- Folding arm of a pocket quadcopter; carries one motor. 400,000 a year; damp storage.
- Datum: pivot axis, x along the open arm, z from the ground. Folds 125° clockwise from above.
- Clevis: z 13.9 to 19.6, post 3.6; upper cheek radius 4.9. Open stop: wall end at x 1.5, y 3.0 outward.
- Motor: can 7 x 16, axis x 18, front z 23.2, nose 2.5 diameter. Propeller hub from z 24.5.
- Two 0.6 leads, plug fitted, rise at x 13.5 and enter the body past the pivot's -y side.
- Cover below: joint z 14.1. Hook 3 wide at x 22.6, catching outward at z 19.65, barb to x 23.55. Spring 4.3 wide, 1.5 thick, lies inside the arm from x 3.1.
- Loads at the motor: 20 N up, 10 N sideways, 0.18 N thrust.

With a 3.72 mm bore on the post, play alone would let the motor rock. So the arm stands on a 0.2 mm heel behind the pivot and meets the upper cheek with a seat in front of it. Thrust and landing both press it on that pair.

Sideways, 10 N at 18 mm becomes 53 N on the shoulder at x 1.5. It has no draft, so it bears over its full height at just under 12 MPa.

PA6, injection moulded, is tough enough for knocks. It swells when damp, so four ribs in the motor's seat crush on the can instead of a close bore. The motor enters from below, and a 0.7 mm ring on top takes its thrust. Four windows bare the can.

The channel is open below from end to end, so leads go in with their plug on. A tapered clip holds them, and a slit beside the eye lets them out. At the tip, a bridge on two legs gives the hook its edge.

CAD program (CadQuery, mm):

```python
"""Arm CW. Folds clockwise, seen from above. Leaf, thrust and landing all press it on the same heel and seat, so a change of throttle doesn't rock it.
10 N across the pod put just under 12 MPa on its shoulder, which has no draft and bears over its whole height."""

import math
import cadquery as cq

ARM_LENGTH = 18  # hinge to rotor
WALL = 1
DRAFT, SHUT_OFF = 1, 3  # the second where steel shuts on steel
GATE_ROOM = 0.55
PLAY = 0.1  # a side, between mouldings
CHEEK_R = 4.9
CHEEK_Z = 19.6
LOWER_CHEEK_Z = 13.9
POST_D = 3.6
PIVOT_PLAY = 0.06
STOP = (1.5, 3.9)  # corner of the arm's shoulder, which butts on the end of the clevis's wall
DETENT_R = 3.7
DETENT_LONG = 1
HEEL_H = 0.2  # the arm stands on a heel behind the pivot
ARM_Z = LOWER_CHEEK_Z + HEEL_H
ARM_TOP, ARM_CHAMFER = 20, 0.8
ROOT_R, ROOT_TOP = CHEEK_R + 0.2, CHEEK_Z - 0.15  # the arm steps down under the cheek
EYE_R = 2.8
SEAT_X = 1.6  # the heel begins this far behind the pivot, and the seat on top this far in front of it
ARM_WIDEST, ARM_NECK = (4.2, 3.9), (15.5, 2.8)  # x, half width
CHANNEL_X, CHANNEL_W, CHANNEL_TOP, ROOT_CHANNEL_TOP = 2.95, 4.4, 19, 18.5  # its walls thicken toward the hinge
SLIT, SLIT_X = 1.3, 2.6  # between the eye and the end of the inner flank; its draft closes it on the leads
LEAD_CLIP_X, LEAD_CLIP_Z, LEAD_GRIP = 9.5, 17.2, 1.1  # two ribs in the channel grip them too
POD_R, POD_TOP, POD_CHAMFER = 4.6, 23.9, 0.3
POD_HOLE_D = 4.6
WINDOW_W, WINDOW_Z = 3.8, 20.9
LUG_R, LUG_W, LUG_TOP, LUG_KNEE = 5.9, 5, 19.5, 16.8
HOOK_W = 3
HOOK_LEAN = 0.3
ARM_WALL, THIN_WALL = 0.9, 0.7
DUCT_R = 5.7
LEAF_GATE, LEAF_GATE_RISE = (2, 0.5), 1.5  # the cover's gate lies on the leaf's tip; the eye is relieved this high for its vestige
MOTOR_D = 7
MOTOR_Z = 23.2
SEAT_D, CRUSH, CRUSH_RIB_D = 7.1, 0.2, 0.8  # four ribs in the seat crush on the can by this much across


def both_flanks(half):
    """Corners on one flank of an arm, and their mirror images on the other."""
    return [*((x, -y) for x, y in half), *reversed(half)]


def inset(corners, amount):
    """The corners of an anticlockwise outline, with its sides moved in by amount."""
    moved = []
    for i, (x, y) in enumerate(corners):
        (x0, y0), (x1, y1) = corners[i - 1], corners[(i + 1) % len(corners)]
        before, after = math.hypot(x - x0, y - y0), math.hypot(x1 - x, y1 - y)
        nx0, ny0 = (y0 - y) / before, (x - x0) / before
        nx1, ny1 = (y - y1) / after, (x1 - x) / after
        reach = amount / (1 + nx0 * nx1 + ny0 * ny1)
        moved.append((x + reach * (nx0 + nx1), y + reach * (ny0 + ny1)))
    return moved


def oblong(x0, x1, y0, y1):
    return [(x0, y0), (x1, y0), (x1, y1), (x0, y1)]


def disc(d, z0, z1, angle=DRAFT, x=0):
    """A round solid, of diameter d at z0, run to z1 with a side that leans in by angle (out, if it is negative)."""
    height = abs(z1 - z0)
    start, way = cq.Vector(x, 0, z0), cq.Vector(0, 0, 1 if z1 > z0 else -1)
    if angle:
        solid = cq.Solid.makeCone(d / 2, d / 2 - lean(height, angle), height, start, way)
    else:
        solid = cq.Solid.makeCylinder(d / 2, height, start, way)
    return cq.Workplane(obj=solid)


def drafted(corners, z0, z1, angle=DRAFT):
    """The outline, true to size at z0, run to z1 with sides that lean in by angle (out, if it is negative)."""
    start = [(x, y, z0) for x, y in corners]
    end = [(x, y, z1) for x, y in inset(corners, lean(abs(z1 - z0), angle))]
    sides = [(start[i - 1], start[i], end[i], end[i - 1]) for i in range(len(start))]
    faces = [cq.Face.makeFromWires(cq.Wire.makePolygon(loop, close=True)) for loop in (start, end, *sides)]
    return cq.Workplane(obj=cq.Solid.makeSolid(cq.Shell.makeShell(faces)))


def lean(height, angle=DRAFT):
    return height * math.tan(math.radians(angle))


def flank(x):
    """Half the arm's width at x: it is even beside the eye, then narrows toward the pod."""
    (x1, y1), (x2, y2) = ARM_WIDEST, ARM_NECK
    return y1 + (y2 - y1) * max(x - x1, 0) / (x2 - x1)


def motor_bore():
    """Motor seat; only its crush ribs have no draft. It leans more behind the windows, whose steel shuts on its core pin."""
    sill_d = SEAT_D + 2 * lean(MOTOR_Z - WINDOW_Z, SHUT_OFF)
    return disc(SEAT_D, MOTOR_Z, WINDOW_Z, -SHUT_OFF, ARM_LENGTH).union(disc(sill_d, WINDOW_Z, ARM_Z, -0.6, ARM_LENGTH))


def crush_ribs(z0, z1):
    """They still grip the can when the nylon has swollen."""
    return (
        cq.Workplane("XY", origin=(ARM_LENGTH, 0, z0))
        .polarArray((MOTOR_D - CRUSH + CRUSH_RIB_D) / 2, 45, 360, 4)
        .circle(CRUSH_RIB_D / 2)
        .extrude(z1 - z0)
    )


def motor_lead_in():
    return disc(MOTOR_D + 0.6, ARM_Z, ARM_Z + 0.8, 30, ARM_LENGTH)


def wire_channel():
    """Open below from end to end, so the leads are laid in with their plug on: from the motor's seat, through the clip and out beside the eye."""
    half, neck_x, relief = CHANNEL_W / 2, ARM_NECK[0], LEAF_GATE[0] / 2 + 0.4
    corner = (math.sqrt((EYE_R + SLIT) ** 2 - half**2), -half)  # where the inner wall comes nearest to the eye
    along = both_flanks([(ARM_LENGTH - DUCT_R, half), (neck_x, flank(neck_x) - ARM_WALL)])
    plan = [(-0.4, 0), (-0.4, -5), (SLIT_X, -5), (SLIT_X, -half - 1.1), corner, *along, (CHANNEL_X, half), (CHANNEL_X, 0)]
    channel = (
        drafted(plan, ARM_Z, CHANNEL_TOP)
        .cut(disc(2 * EYE_R, ARM_Z, CHANNEL_TOP, -DRAFT))
        .union(drafted(oblong(LEAF_TIP_X - GATE_ROOM, CHEEK_R, -relief, relief), ARM_Z, ARM_Z + LEAF_GATE_RISE))
        .cut(drafted(oblong(-6, ROOT_R + 1, -6, 6), ROOT_CHANNEL_TOP, ARM_TOP, -3))
    )
    for side in (1, -1):
        jaw = oblong(LEAD_CLIP_X - THIN_WALL / 2, LEAD_CLIP_X + THIN_WALL / 2, *sorted((side * (LEAD_GRIP / 2 + 0.15), side * 4)))
        channel = channel.cut(drafted(jaw, LEAD_CLIP_Z, CHANNEL_TOP, -8))
    return channel


def hook_slot():
    half = HOOK_W / 2 + 1.5 * PLAY
    plan = oblong(ARM_LENGTH, ARM_LENGTH + POD_R + HOOK_LEAN + 1.5 * PLAY, -half, half)
    behind_bridge = drafted(plan, ARM_Z, LUG_TOP, 0.5)
    return behind_bridge.union(drafted(inset(plan, lean(LUG_TOP - ARM_Z, 0.5)), LUG_TOP, WINDOW_Z, SHUT_OFF))


def pod_windows():
    """Four windows. Their steel slides down the bore's core pin, so they notch the pod's top as far as the can"""
    window = drafted(oblong(2.5, POD_R + 1, -WINDOW_W / 2, WINDOW_W / 2), WINDOW_Z, POD_TOP + 1, -2)
    windows = window
    for angle in (90, 180, 270):
        windows = windows.union(window.rotate((0, 0, 0), (0, 0, 1), angle))
    return (
        windows.translate((ARM_LENGTH, 0, 0))
        .cut(motor_bore())
        .cut(disc(SEAT_D, MOTOR_Z, POD_TOP + 2, 0.6, ARM_LENGTH))
    )


def beam_plan():
    return [(0, 0.2 - EYE_R), (SLIT_X - 0.6, -flank(0)), *both_flanks([ARM_WIDEST, ARM_NECK]), (0, STOP[1])]


def under_bridge():
    return drafted(oblong(ARM_LENGTH, ARM_LENGTH + 7, -HOOK_W / 2 - 0.2, HOOK_W / 2 + 0.2), ARM_Z, LUG_TOP - WALL)


def under_legs():
    """The slope on which the bridge's legs run out into the pod."""
    return (
        cq.Workplane("XZ", origin=(ARM_LENGTH, 0, 0))
        .polyline([(MOTOR_D / 2, ARM_Z), (LUG_R + 0.5, ARM_Z), (LUG_R + 0.5, LUG_KNEE + 1)])
        .close()
        .extrude(LUG_W, both=True)
    )


LEAF_TIP_X = DETENT_R - DETENT_LONG / 2 - 0.1

beam = (
    drafted(beam_plan(), ARM_Z, ARM_TOP)
    .faces(">Z")
    .edges()
    .filter(lambda edge: abs(edge.Center().y) > 2.5)
    .chamfer(ARM_CHAMFER)
    .cut(drafted(oblong(-1, STOP[0], 0, 5), ARM_Z, ARM_TOP, 0))
    .cut(disc(2 * ROOT_R, ROOT_TOP, ARM_TOP + 0.5, 0))
)

heel = disc(2 * EYE_R - 0.1, ARM_Z, LOWER_CHEEK_Z, 0).intersect(
    drafted(oblong(-EYE_R, -SEAT_X, -EYE_R, EYE_R), ARM_Z, LOWER_CHEEK_Z, 0)
)
seat = disc(2 * EYE_R, ROOT_TOP, CHEEK_Z, 0).intersect(
    drafted(oblong(SEAT_X, EYE_R + 1, -SEAT_X - 0.3, SEAT_X + 0.3), ROOT_TOP, CHEEK_Z, 0)
)

pod = disc(2 * POD_R, ARM_Z, POD_TOP, 0.6, ARM_LENGTH).edges(">Z").chamfer(POD_CHAMFER)

# a bridge on two legs; the cover's hook catches on it
lug_x = ARM_LENGTH + POD_R + 1
lug = (
    disc(2 * LUG_R, ARM_Z, LUG_TOP, DRAFT, ARM_LENGTH)
    .intersect(drafted(oblong(lug_x - 2, lug_x + 2, -LUG_W / 2, LUG_W / 2), ARM_Z, LUG_TOP))
    .cut(under_bridge())
    .cut(under_legs())
)

arm = (
    beam.union(disc(2 * EYE_R, ARM_Z, ROOT_TOP))
    .union(heel)
    .union(seat)
    .union(pod)
    .union(lug)
    .cut(motor_bore())
    .cut(wire_channel())
    .cut(hook_slot())
    .cut(pod_windows())
    .union(crush_ribs(ARM_Z, MOTOR_Z))
    .cut(disc(POD_HOLE_D, MOTOR_Z, POD_TOP, -3, ARM_LENGTH))
    .cut(disc(POST_D + 2 * PIVOT_PLAY, LOWER_CHEEK_Z, CHEEK_Z, 0))
    # lead-ins for the pivot's halves and the motor
    .cut(disc(POST_D + 0.8, CHEEK_Z, CHEEK_Z - 0.45, 45))
    .cut(disc(POST_D + 0.8, LOWER_CHEEK_Z, LOWER_CHEEK_Z + 0.45, 45))
    .cut(motor_lead_in())
)

result = arm
```
